Job: hold a drone motor's rotor on its axis and keep it from flying off. Heights are from the motor's mounting face.

Two ball bearings with a 2 mm bore have their outer faces at 0 and 9.5 mm; the inner rings are 2.9 mm outside. A 0.2 mm washer goes under the lower one, then a standard E-clip for a 1.5 mm groove, 0.4 mm thick. The rotor's hub has a 2 H7 bore from 9.9 to 12.8 mm. It must be held by this fit alone and must not touch the bearing. Above it the propeller, 4.5 mm high, is centred by a 1.5 mm bore. There is 4 mm of free depth below the mounting face.

The propeller pulls up with 4.4 N at up to 33,000 rpm; its torque does not pass through the shaft. Crashes bend it. The rotor must come out for repair. 20,000 a year.

Crashes want a hard, stiff pin and outdoor use one that resists rust, so this is 420 stainless: turned, hardened, then ground on both sides of the collar.

That collar, 2.8 mm across and 0.4 mm thick, fills the gap from 9.5 to 9.9 mm. It rests on the upper inner ring only, and is the stop when the hub is pressed on. Above it the seat is 2 s6, which is 0.004 to 0.020 mm tight in the H7 bore.

Below, 1.99 mm slides through both bearings, so the rotor comes out once the clip is off. The groove starts at -0.2 mm and is 0.45 mm wide. With the collar it sets the end play. Thrust makes 4.4 / 1.77 = 2.5 MPa in its 1.5 mm core.

The upper end is 1.45 mm across and 4 mm long, so it centres the propeller and stays below its top. The ends are chamfered by 0.2 mm.

CAD program (CadQuery, mm):

```python
"""Shaft. The bell is pressed home on the collar, and the collar stands on the upper bearing: collar and groove set the end play."""

import cadquery as cq

TUBE_TOP = 9.5
BELL_TOP = 12.8
HUB_Z = 9.9
SHAFT_D, SHAFT_SEAT_D, SHAFT_TIP_D, SHAFT_COLLAR_D, SHAFT_FROM, SHAFT_TO = 1.99, 2.02, 1.45, 2.8, -1.4, 16.8  # the seat is 2 s6 in the bell's H7 bore, and holds it against the thrust
SHIM_T = 0.2
GROOVE_D = 1.5
GROOVE_W = 0.45
EDGE = 0.2


def turned(profile):
    """A piece turned about z from (radius, height) corners."""
    return cq.Workplane("XZ").polyline(profile).close().revolve(360, (0, 0), (0, 1))


r, seat, tip, groove, collar = SHAFT_D / 2, SHAFT_SEAT_D / 2, SHAFT_TIP_D / 2, GROOVE_D / 2, SHAFT_COLLAR_D / 2

result = turned([(0, SHAFT_FROM), (r - EDGE, SHAFT_FROM), (r, SHAFT_FROM + EDGE), (r, -SHIM_T - GROOVE_W), (groove, -SHIM_T - GROOVE_W), (groove, -SHIM_T), (r, -SHIM_T),
               (r, TUBE_TOP), (collar, TUBE_TOP), (collar, HUB_Z), (seat, HUB_Z), (seat, BELL_TOP - EDGE), (seat - EDGE, BELL_TOP),
               (tip, BELL_TOP), (tip, SHAFT_TO - EDGE), (tip - EDGE, SHAFT_TO), (0, SHAFT_TO)])
```
